Design the small gear on the motor of a toy rotor drive. Heights are from the motor's front face.
- Motor shaft: 1 mm, its knurl about 0.04 mm proud, ending at 3.2 mm. A fixed nose of 3 mm diameter rises 0.4 mm round it.
- Mating gear: nylon, 32 teeth, module 0.3, 20° pressure angle, profile shift -0.4, its teeth thinned by 0.06 mm at the pitch circle for backlash. Its axis is 6.45 mm away, and its teeth lie from 0.95 to 2.75 mm.
- Torque: 1.4 mN m at the current limit. Speed: up to 40,700 rpm.
- A hand press with a flat ram must set its height without a gauge.
- It runs dry, in a closed housing.
- The maker needs 400,000 a year.

The axes' distance fixes the teeth: 2 x 6.45 / 0.3 = 43 in all, less 32, leaves 11. So few teeth are undercut unless the profile is shifted by at least 0.36, so I take +0.4, which also matches the gear's -0.4.

Moulded acetal runs well dry against nylon. At the limit a tooth carries 1.4 / 1.65 = 0.85 N, which is little for a face 1.8 mm wide. The bore is 0.99 mm and the shaft's knurl bites into it; about 0.85 mm of plastic remains under the tooth roots to hold that grip.

The pinion is 2.6 mm long. Pressed flush with the shaft's end, it stops 0.2 mm over the motor's nose and overlaps the gear by 0.35 mm below and 0.45 mm above. The flat ram stops on the shaft, so height needs no gauge. A 0.2 mm chamfer at the lower end starts the bore on the shaft.

CAD program (build123d, mm):

```python
"""Pinion. z = 0 is the housing's seam, 1.3 mm under the motor's front face."""

import math
from build123d import *

DRAFT = 0.7  # degrees, where a call gives no other; the pinion's bore and teeth are straight
MODULE = 0.3
PINION_TEETH = 11
SHIFT = 0.4
MOTOR_L = 16.0
MOTOR_SHAFT = 1.0
MOTOR_TIP = 3.2
POD_END = 15.8
POD_LIP = 1.1
MOTOR_Z = POD_LIP - POD_END + MOTOR_L  # its front face
PINION_W, PINION_BORE = 2.6, MOTOR_SHAFT - 0.01  # the motor's knurl bites 0.04 deeper all round; drawn plain
PINION_Z = MOTOR_Z + MOTOR_TIP - PINION_W  # pressed flush: a flat ram stops on the shaft's end


def lean(height, draft=DRAFT):
    return abs(height) * math.tan(math.radians(draft))


def boss(x, y, tip, root, d, mode=Mode.ADD, draft=DRAFT):
    """An upright round of diameter d at the height tip, which widens by its draft toward the height root."""
    radii = (d / 2, d / 2 + lean(root - tip, draft))[::1 if tip < root else -1]
    with Locations((x, y, (tip + root) / 2)):
        Cone(*radii, abs(root - tip), mode=mode) if draft else Cylinder(d / 2, abs(root - tip), mode=mode)


def lead_in(x, y, z, d, way, size=0.3):
    """A chamfer at the mouth of a bore that opens upward (way 1) or downward (-1)."""
    boss(x, y, z - way * size, z + way * 0.1, d, Mode.SUBTRACT, 45)


def gear_outline(teeth, shift, thinned=0.0):
    """Involute teeth of 20 degrees, the first one on +x."""
    pitch, pressure = MODULE * teeth / 2, math.radians(20)
    base, root, tip = pitch * math.cos(pressure), pitch - MODULE * (1.3 - shift), pitch + MODULE * (1 + shift)
    involute = lambda a: math.tan(a) - a
    thick = MODULE * (math.pi / 2 + 2 * shift * math.tan(pressure)) - thinned
    half = lambda r: thick / (2 * pitch) + involute(pressure) - involute(math.acos(min(base / r, 1)))
    at = lambda r, a: (r * math.cos(a), r * math.sin(a), 0)
    radii, step, edges = (base, (base + tip) / 2, tip), 2 * math.pi / teeth, []
    for k in range(teeth):
        a = k * step
        edges += [Edge.make_line(at(root, a - half(base)), at(base, a - half(base))),
                  Edge.make_three_point_arc(*(at(r, a - half(r)) for r in radii)),
                  Edge.make_line(at(tip, a - half(tip)), at(tip, a + half(tip))),
                  Edge.make_three_point_arc(*(at(r, a + half(r)) for r in radii[::-1])),
                  Edge.make_line(at(base, a + half(base)), at(root, a + half(base))),
                  Edge.make_three_point_arc(at(root, a + half(base)), at(root - 0.04, a + step / 2), at(root, a + step - half(base)))]
    return Face(Wire(edges))


with BuildPart() as pinion:
    extrude(Pos(0, 0, PINION_Z) * gear_outline(PINION_TEETH, SHIFT), PINION_W, dir=(0, 0, 1))
    boss(0, 0, PINION_Z, PINION_Z + PINION_W, PINION_BORE, Mode.SUBTRACT, 0)
    lead_in(0, 0, PINION_Z, PINION_BORE, -1, 0.2)

result = pinion.part
```
